This is the leg of a table-top walking toy, driven by a crank. Its hip turns on a flat pin, 7.5 x 4 mm, between a crank and a pin head 4.3 mm apart. Taking the hip as datum, a guide pin with a 9.5 x 4 mm shank, long side along the leg, is pressed in 22 mm above, and a foot with a split clip, 6 x 4 mm, snaps in 30 mm below. The foot reaches 30 mm inward and presses up with 1.1 N there, or about 10 N when a child leans on the toy. Its rubber touches the table 37 mm below the hip and may rise 1.2 mm under load, and the leg itself must not touch in walking. Dry indoor use. We need 6,000 a year from a workshop that laser-cuts board, with no glue in assembly.

The gap at the hip is 4.3 mm, which suits a 4 mm plate with 0.15 mm free on each face. Laser-cut MDF gives it in one pass.

The pin measures 8.5 mm over its corners, so its hole is 9 mm. A boss of 18.5 mm leaves 4.75 mm of board round it. The shank is 11 mm wide. At worst the foot bends it with 300 N mm, or 300 / 18 mm³ = 17 MPa beside the ankle slot, which is high for MDF and needs a test.

At the top a 14.5 mm round surrounds the guide pin's slot. The wall above the slot is just over 2 mm, so the ribs at the slot's ends squeeze by only 0.2 mm and don't split it. The ankle slot has no ribs, as the clip supplies its own spring.

The leg ends 35 mm below the hip. When the rubber rises 1.2 mm, 0.8 mm of air remains. The heel tapers to 7 mm with rounded corners.

CAD program (FreeCAD, mm):

```python
"""Leg."""

import FreeCAD as App
import Part
from FreeCAD import Vector

T = 4  # slots follow the thickness of each batch of board
GRIP = 0.35  # two crush ribs narrow a slot by this; 0.15 is left when slot and tab are each 0.1 off
FACE_GRIP = 0.2  # ribs that bear on a face which the laser has not cut; 0.1 is left at worst, but none on the guide pin's cut edges, which get this grip too
RIB_R, LIGHT_RIB_R, RIB_INSET = 2, 1, 1.5  # the light ribs are those on a board's faces
EASE = 0.1
CLIP_W = 6
PIVOT_D = 9
GUIDE_PIN_W = 9.5
THIGH, SHIN, LEG_W, BOSS_OD, LEG_TOP_D = 22, 30, 11, 18.5, 14.5
HEEL_L, HEEL_W, HEEL_TAPER, HEEL_R = 5, 7, 7, 2


def both_sides(half):
    """An outline that is symmetric about X = 0, from its right half."""
    return [*half, *[(-x, y) for x, y in reversed(half)]]


def disc(radius, x=0, y=0):
    """A disc as thick as the board, centred on Z = 0."""
    return Part.makeCylinder(radius, T, Vector(x, y, -T / 2))


def block(width, length, x=0, y=0):
    """A block as thick as the board, centred on Z = 0."""
    return Part.makeBox(width, length, T, Vector(x - width / 2, y - length / 2, -T / 2))


def ribbed(width, length, grip=GRIP, rib_r=RIB_R, ease=EASE):
    """A slot for a tab of this width along X, with a crush rib on each flank."""
    x = (width - grip) / 2 + rib_r
    return block(width + ease, length).cut([disc(rib_r, -x), disc(rib_r, x)])


def mortise(width, grip=GRIP):
    """A closed slot for a tenon of this width along X: a rib on each of its edges, and two on each face so that it cannot rock."""
    x = width / 2 - RIB_INSET
    y = (T - FACE_GRIP) / 2 + LIGHT_RIB_R
    ribs = [disc(LIGHT_RIB_R, i * x, j * y) for i in (-1, 1) for j in (-1, 1)]
    return ribbed(width, T + EASE, grip).cut(ribs)


end = -SHIN - HEEL_L
outline = both_sides([(HEEL_W / 2, end), (LEG_W / 2, end + HEEL_TAPER), (LEG_W / 2, THIGH)])
points = [Vector(x, y, -T / 2) for x, y in outline]
link = Part.Face(Part.makePolygon(points + points[:1])).extrude(Vector(0, 0, T))
heel_corners = [
    e for e in link.Edges
    if abs(e.CenterOfMass.y - end) < 0.01 and abs(e.CenterOfMass.z) < 0.01
]
link = link.makeFillet(HEEL_R, heel_corners)

leg = link.fuse([disc(BOSS_OD / 2), disc(LEG_TOP_D / 2, 0, THIGH)]).removeSplitter()

guide_pin_slot = mortise(GUIDE_PIN_W, FACE_GRIP)  # light at its ends, where the wall is thin
guide_pin_slot = guide_pin_slot.rotated(Vector(0, 0, 0), Vector(0, 0, 1), 90).translated(Vector(0, THIGH, 0))
clip_slot = block(T + EASE, CLIP_W, 0, -SHIN)  # no crush ribs here: the foot's clip brings its own spring
leg = leg.cut([disc(PIVOT_D / 2), guide_pin_slot, clip_slot]).removeSplitter()

result = leg
Part.show(result)
```
